The turntable joins a truck's drive unit to its steering bearing and turns with it through ±95°. Take the steering axis as datum, x along the wheel's axle. On top lies a ring gear with a 100 mm bore, drawn down by eight M10 screws on a 96 mm radius; the motor's cables come down through that bore. Below, two upright hangers carry the gearcase, each from x = 26 to 42 and y = ±86 to ±135. Their gussets reach out to x = -59 at y = ±135. A stop lug is attached below the rim, starting at y = 135. The wheel pushes up with 15 kN, and at peak drive it pulls with 5.6 kN at the floor, 452 mm below the underside. It works indoors. Annual quantity: 60.

The screws clamp the ring gear on the plate's top, 468 mm above the floor, where the peak pull makes 5.6 kN x 0.468 m = 2.6 kN m. On eight screws at 96 mm radius the most loaded one sees 2 x 2.6 / (8 x 0.096) = 6.8 kN, which an M10 carries easily. The threads are cut straight into the plate: 15.9 mm leaves room for 1.5 diameters of engagement and saves nuts that would hang above the gearcase.

The plate is a laser-cut S355 disc. Its 300 mm diameter comes from the gussets, whose outer corners lie at a radius of 147 mm, so hangers and gussets have plate over them to their ends. Outside those corners only 3 mm of plate is left, too little for a 5 mm fillet, so the welds on the gussets' outer faces stop 10 mm short of them. The hangers' middles lie at about 115 mm radius, close to the screw circle, so the load crosses little unsupported plate.

The 100 mm hole continues the ring gear's bore without a step to chafe the cables. The screw holes are drilled and tapped after the hangers are welded on, because welding would pull them out of place.

The part in FreeCAD (millimetres):

```python
"""Turntable."""

import math
import FreeCAD as App
import Part
from FreeCAD import Vector

T16 = 15.88
TABLE_D = 300
CABLE_BORE = 100
SLEW_INNER_R = 96
SLEW_BOLTS = 8
RING_BOLTS = [(SLEW_INNER_R * math.cos(2 * math.pi * k / SLEW_BOLTS), SLEW_INNER_R * math.sin(2 * math.pi * k / SLEW_BOLTS)) for k in range(SLEW_BOLTS)]


def holes(d, spots):
    return [Part.makeCylinder(d / 2, T16, Vector(x, y, 0)) for x, y in spots]


table = Part.makeCylinder(TABLE_D / 2, T16)
table = table.cut(holes(CABLE_BORE, [(0, 0)]) + holes(10, RING_BOLTS))

result = table
Part.show(result)
```
